Background: a robot's base is hidden by a flared skirt with three lobes, one to the rear and two in front, 120 degrees apart. Heights are from the floor, radii from the upright axis.

- Top: a ring with a spigot of 114.2 mm radius centres the skirt; its shoulder lies at 423 mm.
- Lobes: each tip is a separate cap on a rim. The rims are bonded to the skirt in planes 229.5 mm from the axis at 28 mm height, leaning outward 6.5 degrees as they rise.
- Foot: four brackets take M4 screws at 52 mm height, at 13, 47, 133 and 167 degrees from the right-hand side toward the rear.
- Inside: tyres up to 175 mm high, their rounded outer corners 213 mm from the axis at 88 mm height.
- Hem at least 25 mm above the floor; luggage knocks; wiped daily.
- 150 a year.

A shell almost 400 mm deep and over half a metre wide, 150 times a year, is work for vacuum forming. I start from 6 mm ABS, because the deep draw thins it to about 3 mm, and ABS takes both knocks and gloss paint.

With the lobes' tips made separately, what remains widens all the way down and lifts off its tool. It is formed in one piece with blunt lobes, and the router then opens them along the rims' planes, with 0.1 mm for glue. One piece means no seams between the lobes.

The flanks between the lobes are set by the tyres. Near axle height the inside lies about 221 mm from the axis, 8 mm outside the tyres' corners. From there the skirt sweeps in to the ring, where its inside just clears the spigot. The top is trimmed at 422 mm, 1 mm under the shoulder, and the hem at 28 mm. Four 5 mm holes give the M4 screws play.

The model, in CadQuery:

```python
"""Skirt."""

import math
import cadquery as cq

SKIRT_ROWS = ((12, 324, 227, 24), (55, 321, 224, 6), (100, 317, 220, 0), (150, 293, 208, 0), (200, 251, 187, 0),
              (250, 205, 163, 0), (300, 164, 144, 0), (350, 137, 131, 0), (395, 122, 122, 0), (435, 116, 116, 0))
WALL = 3
BOND = 0.1
HEM_Z = 28
SKIRT_TOP = 422
LOBES = (0, 120, 240)  # the first one points to the rear
LOBE_AT, LOBE_LEAN = 232, 6.5  # the caps tuck under and can't leave the skirt's tool, so they part from it here
RIM_BEAD = 5
FOOT_TURNS = (13, 47, 133, 167)
FOOT_Z = 52


def sind(angle):
    return math.sin(math.radians(angle))


def cosd(angle):
    return math.cos(math.radians(angle))


LOBE = cq.Plane((0, LOBE_AT, HEM_Z), (-1, 0, 0), (0, cosd(LOBE_LEAN), -sind(LOBE_LEAN)))


def batten(rows):
    """A fair curve (natural cubic spline) through the rows: gives the row at any share of its length."""
    steps = [math.dist(a[:3], b[:3]) for a, b in zip(rows, rows[1:])]
    run = [0]
    for step in steps:
        run.append(run[-1] + step)
    bows = [[0] * len(rows[0]) for _ in rows]
    for _ in range(30):
        for k in range(1, len(rows) - 1):
            g, h = steps[k - 1], steps[k]
            bows[k] = [(6 * ((c - b) / h - (b - a) / g) - g * p - h * q) / (2 * (g + h))
                       for a, b, c, p, q in zip(*rows[k - 1:k + 2], bows[k - 1], bows[k + 1])]

    def row(share):
        at = share * run[-1]
        k = min(max(sum(r <= at for r in run) - 1, 0), len(steps) - 1)
        t = (at - run[k]) / steps[k]
        return [(1 - t) * a + t * b - t * (1 - t) * steps[k] ** 2 * ((2 - t) * p + (1 + t) * q) / 6
                for a, b, p, q in zip(rows[k], rows[k + 1], bows[k], bows[k + 1])]
    return row


skirt_row = batten(SKIRT_ROWS)


def skirt_form(share, turn):
    z, lobe, flank, tuck = skirt_row(share)
    swell = (1 - cosd(3 * turn)) / 2
    r = flank + (lobe - flank) * swell - tuck * swell ** 7
    return cq.Vector(r * cosd(turn + 30), r * sind(turn + 30), z)


SECTIONS = (13, 36)


def skin(form, inset=0):
    """The solid lofted through a form's sections; with an inset, the room that lies so far under its surface."""
    count, around = SECTIONS
    sections = []
    for i in range(count):
        s, points = i / (count - 1), []
        for t in (360 * j / around for j in range(around)):
            out = (form(s, t + 0.1) - form(s, t - 0.1)).cross(form(s + 0.001, t) - form(s - 0.001, t)).normalized()
            points.append(form(s, t) - out * inset)
        if i in (0, count - 1):  # the ends stay flat
            level = sum(p.z for p in points) / around
            points = [cq.Vector(p.x, p.y, level) for p in points]
        edge = cq.Edge.makeSpline(points, periodic=True, parameters=list(range(around + 1)))
        sections.append(cq.Wire.assembleEdges([edge]))
    return cq.Solid.makeLoft(sections)


def spot(solid, start, way):
    """The place, z square to the surface, where a ray from inside leaves the skin."""
    start, way = cq.Vector(*start), cq.Vector(*way)
    ray = cq.Edge.makeLine(start, start + way * 400).intersect(solid)
    point = max((v.Center() for v in ray.Vertices()), key=lambda p: p.dot(way))
    face = max(solid.Faces(), key=lambda f: f.Area())
    return cq.Plane(point, normal=face.normalAt(point))


outside = skin(skirt_form)

skirt = cq.Workplane(obj=outside).intersect(
    cq.Workplane("XY").workplane(offset=HEM_Z).rect(800, 800).extrude(SKIRT_TOP - HEM_Z)
)

rim = RIM_BEAD / 2 + BOND
lobe_room = cq.Workplane(LOBE).workplane(offset=-rim).rect(800, 800).extrude(200 + rim)
for turn in LOBES:
    skirt = skirt.cut(lobe_room.rotate((0, 0, 0), (0, 0, 1), turn))

skirt = skirt.cut(cq.Workplane(obj=skin(skirt_form, WALL)))

for turn in FOOT_TURNS:
    screw = spot(outside, (0, 0, FOOT_Z), (cosd(turn), sind(turn), 0))
    skirt = skirt.cut(cq.Workplane(screw).circle(5 / 2).extrude(2 * WALL, both=True))

result = skirt
```
